A rack panel's rear cable bar hangs on two arms, and this is the left one, 4,000 a year, used indoors. Measured inward from the arm's outer face (x), back from the panel's front face (y) and up from its lower edge (z), the arm joins the back of a 1.5 mm steel front plate at y = 1.5, whose edges fold back to y = 10 with inner faces at z = 1.5 and 42.1 and 1 mm inner radii, and whose first adapter opening starts at x = 19.65; the bar's end tab, its face at x = 2.2, has 3.4 mm rivet holes at y = 126 and 141.5, z = 5.5, and the bar ends at y = 150. The bar brings 25 N sideways, or up to 50 N downward if all cables hang at this end, and the panel is 43.6 mm high.

Sideways load governs. The two rivets hold the rear end's angle, so the blade bends into an S, with 25 x 122 / 2 = 1,525 N·mm at the front rivet. In 2 mm DC01 steel, 18 mm high less the 3.4 mm hole, that is 157 MPa; 1.5 mm sheet would see 279 MPa. Since 157 MPa is above the 140 MPa that can be counted on from this grade, a load test must confirm it.

Downward load is easy on an upright blade, so it drops from 43.6 mm high near the plate to 18 mm at y = 80, which opens the side for hands.

The blank is laser-cut and bent once. The bend makes a tab 16 mm wide, with 13 mm flat for two spot welds, and it ends 3.65 mm before the adapter opening. The nose is cut back to pass between the folds with 0.4 mm above and below, and the tab is shorter still, to clear their radii.

CAD program (CadQuery, mm):

```python
"""Left arm. The outer face lies on x = 0."""

import cadquery as cq

HEIGHT = 43.6
DEPTH = 150
SHEET, BEND_R, CORNER_R = 1.5, 1, 1
FOLD = 10  # depth of the front plate's top and bottom folds
ARM_SHEET = 2  # the flat blades alone take the cables' pull sideways
SLOPE_FROM, SLOPE_TO, TAIL_H, TAIL_R = 18, 80, 18, 4
NOTCH_Y, NOTCH_Z = FOLD + 0.5, SHEET + 0.4  # the arm's nose passes between the folds
WELD_TAB, TAB_Y, TAB_Z = 16, 5, 2.9  # spot-welded behind the plate, clear of the folds' radii
RIVET_YS, RIVET_Z, RIVET_HOLE = (126, 141.5), 5.5, 3.4  # kept bare, so that the rivets fit and bond the bar to the frame


def arm_outline(front):
    """Side view of an arm, with its tab reaching forward to y = front."""
    steps = [(front, TAB_Z), (TAB_Y, TAB_Z), (TAB_Y + TAB_Z - NOTCH_Z, NOTCH_Z), (NOTCH_Y, NOTCH_Z), (NOTCH_Y, 0)]
    outline = (
        cq.Workplane("YZ")
        .polyline([*steps, (DEPTH, 0), (DEPTH, TAIL_H), (SLOPE_TO, TAIL_H), (SLOPE_FROM, HEIGHT), *[(y, HEIGHT - z) for y, z in steps[::-1]]])
        .close()
        .extrude(WELD_TAB)
    )
    tail = cq.Vector(WELD_TAB / 2, DEPTH, TAIL_H)
    outline = (
        outline.edges("|X")
        .filter(lambda e: e.Center().y > SHEET and (e.Center() - tail).Length > TAIL_R)
        .fillet(CORNER_R / 2)
    )
    outline = outline.edges("|X").edges(cq.selectors.NearestToPointSelector(tail.toTuple())).fillet(TAIL_R)
    rivet_holes = (
        cq.Workplane("YZ")
        .pushPoints([(y, RIVET_Z) for y in RIVET_YS])
        .circle(RIVET_HOLE / 2)
        .extrude(WELD_TAB)
    )
    return outline.cut(rivet_holes)


# blade and weld tab
inside = (
    cq.Workplane("XY", origin=(ARM_SHEET, SHEET + ARM_SHEET, 0))
    .box(WELD_TAB, DEPTH, HEIGHT, centered=False)
    .edges("|Z and <X and <Y")
    .fillet(BEND_R)
)
arm = (
    cq.Workplane("XY", origin=(0, SHEET, 0))
    .box(WELD_TAB, DEPTH, HEIGHT, centered=False)
    .edges("|Z and <X and <Y")
    .fillet(BEND_R + ARM_SHEET)
    .cut(inside)
    .intersect(arm_outline(0))
)

result = arm
```
